Three single-core 5 kV supply cables rise through a switchgear cabinet to their lugs. In a short circuit they throw themselves apart, so a pair of identical bars grips them from front and rear. Datum: the plane through the cable centres, at mid-width.

- The cables are 32 mm over the jacket and stand at x -200, 0 and 200.
- The bars rest on the flat tops of two steel rails, 832 mm apart. Each bar finds one M8 thread per rail, at x ±430 and 20 mm from the datum plane.
- The cabinet's sides are at x ±454.
- A 65 kA peak drives neighbouring cables apart with 4.2 kN/m. The bars hold about 0.6 m of each cable: 2.5 kN.
- Each cable carries 600 A at 60 Hz, and nothing magnetic may close round a single one.
- Condensation is possible.
- 600 bars a year.

Steel bars with steel bolts would close a magnetic ring round each phase, and 600 A would heat it. So the bars are GPO-3 laminate, which also insulates. They are routed from 25.4 mm sheet, then cross-drilled.

Each bar has three half-round notches that form 31 mm holes with those of its partner. The cables measure 32 mm, so the bars squeeze each jacket by 1 mm when they meet. In a fault a cable bears on the side of its hole with 2,500 / (31 x 25.4) = 3.2 MPa, which the laminate bears easily.

Four 11 mm holes for the clamping bolts pass through the 40 mm depth at x ±100 and ±300. Every cable thus has a bolt on each side, and the bars are drawn together evenly. Some 7 mm of laminate remains above and below each hole.

At 888 mm long, the bar lies 28 mm on each rail, where a 9 mm hole takes the M8 bolt. It is symmetrical about mid-width, so the same bar, turned half round, serves at front and rear.

The part in build123d (millimetres):

```python
"""Cable support. One of two insulating bars, which bolts draw together on the supply cables."""

from build123d import *

CLEAR = {5: 5.5, 6: 6.6, 8: 9, 10: 11}
INCH = 25.4
PITCH = 200
POLES = (-PITCH, 0, PITCH)
BARRIER_XS = (-1.5 * PITCH, -0.5 * PITCH, 0.5 * PITCH, 1.5 * PITCH)
RAIL_HALF = 444
CABLE_HOLE = 31
SUPPORT_W = 40
SUPPORT_T = INCH
SUPPORT_BOLT_X = 430
PZ = (0, 0, 1)


def both_sides(x, heights):
    return [(side * x, z) for side in (-1, 1) for z in heights]


def at_y(y):
    return Plane.XZ.offset(-y)


def at_z(z):
    return Plane.XY.offset(z)


def oblong(plane, u0, u1, v0, v1, r=0):
    with BuildSketch(plane) as sketch:
        with Locations(((u0 + u1) / 2, (v0 + v1) / 2)):
            RectangleRounded(u1 - u0, v1 - v0, r) if r else Rectangle(u1 - u0, v1 - v0)
    return sketch.sketch


def discs(plane, d, points=((0, 0),)):
    with BuildSketch(plane) as sketch:
        with Locations(*points):
            Circle(d / 2)
    return sketch.sketch


def cut(sketch, depth=20):
    extrude(sketch, depth, both=True, mode=Mode.SUBTRACT)


def holes(plane, d, points=((0, 0),), depth=20):
    cut(discs(plane, d, points), depth)


def cable_support_blank():
    with BuildPart() as part:
        extrude(oblong(at_z(0), -RAIL_HALF, RAIL_HALF, 0, SUPPORT_W, 4), SUPPORT_T, PZ)
        holes(at_z(0), CABLE_HOLE, [(x, 0) for x in POLES], SUPPORT_T)
        holes(at_z(0), CLEAR[8], both_sides(SUPPORT_BOLT_X, [SUPPORT_W / 2]), SUPPORT_T)
    return part.part


with BuildPart() as part:
    add(cable_support_blank())
    holes(at_y(0), CLEAR[10], [(x, SUPPORT_T / 2) for x in BARRIER_XS], SUPPORT_W)

result = part.part
```
